Each side of a drone's flight camera needs a link that shields its flank and gives it a face to rub on, so that its tilt stays where the pilot sets it. Taking the axis of a 5 mm cross standoff as datum, the camera's M2 pivot screw lies 24 mm away and parallel to it; the link fills the 2 mm between the camera's side and a fixed cheek that is flush with the standoff's end, and it must not turn with the camera, which weighs 8 g. Two go into each craft, so 1,000 a year, and they live in the open on the nose.

If the camera rubbed on a loose washer, the washer could turn with it. A link anchored on the standoff cannot, so the friction stays constant. The forces are small, and 6061-T6 milled from flat bar does the job.

The body is 2 mm thick, which is the gap it has to fill. At the standoff end it has an eye of 8 mm diameter, bored 5.1 mm to slip over the 5 mm standoff. The eye is 4.5 mm long, so the link is guided over more than its own thickness, and a small countersink helps it on.

At the camera end the link swells to a 15 mm round cheek about a 2.2 mm screw hole. That gives the camera a flat face to rub on and covers the middle of its side. Two straight tangents join the ends. The part has no hand, so the same piece serves both sides.

The model, in CadQuery:

```python
"""Camera protector."""

from math import asin, cos, hypot, sin
import cadquery as cq

M2_CLEAR = 2.2
LEAD_IN = 0.3
STANDOFF_L = 23
CAGE_X, CAGE_Z = -99.5, 11.5  # the standoff's axis, in the craft's x and z
CAGE_IN = 9.5
BRACKET_IN = STANDOFF_L / 2
CAMERA_X = -77.5
CAMERA_Z = 21
PROTECTOR_T = BRACKET_IN - CAGE_IN
PROTECTOR_L = hypot(CAMERA_X - CAGE_X, CAMERA_Z - CAGE_Z)
PROTECTOR_EYE_R, PROTECTOR_EYE_H, PROTECTOR_R, PROTECTOR_BORE = 4, 4.5, 7.5, 5.1


def protector_outline():
    lean = asin((PROTECTOR_R - PROTECTOR_EYE_R) / PROTECTOR_L)
    eye_x, eye_y = -PROTECTOR_EYE_R * sin(lean), PROTECTOR_EYE_R * cos(lean)
    cheek_x, cheek_y = PROTECTOR_L - PROTECTOR_R * sin(lean), PROTECTOR_R * cos(lean)
    return (
        cq.Workplane("XY")
        .moveTo(eye_x, eye_y)
        .threePointArc((-PROTECTOR_EYE_R, 0), (eye_x, -eye_y))
        .lineTo(cheek_x, -cheek_y)
        .threePointArc((PROTECTOR_L + PROTECTOR_R, 0), (cheek_x, cheek_y))
        .close()
    )


protector = (
    protector_outline()
    .extrude(PROTECTOR_T)
    .union(cq.Workplane("XY").circle(PROTECTOR_EYE_R).extrude(PROTECTOR_EYE_H))
    .faces(">Z")
    .workplane(origin=(0, 0, 0))
    .hole(PROTECTOR_BORE)
    .pushPoints([(PROTECTOR_L, 0)])
    .hole(M2_CLEAR)
    .faces(">Z")
    .edges(cq.selectors.RadiusNthSelector(0))
    .chamfer(LEAD_IN)
)

result = protector
```
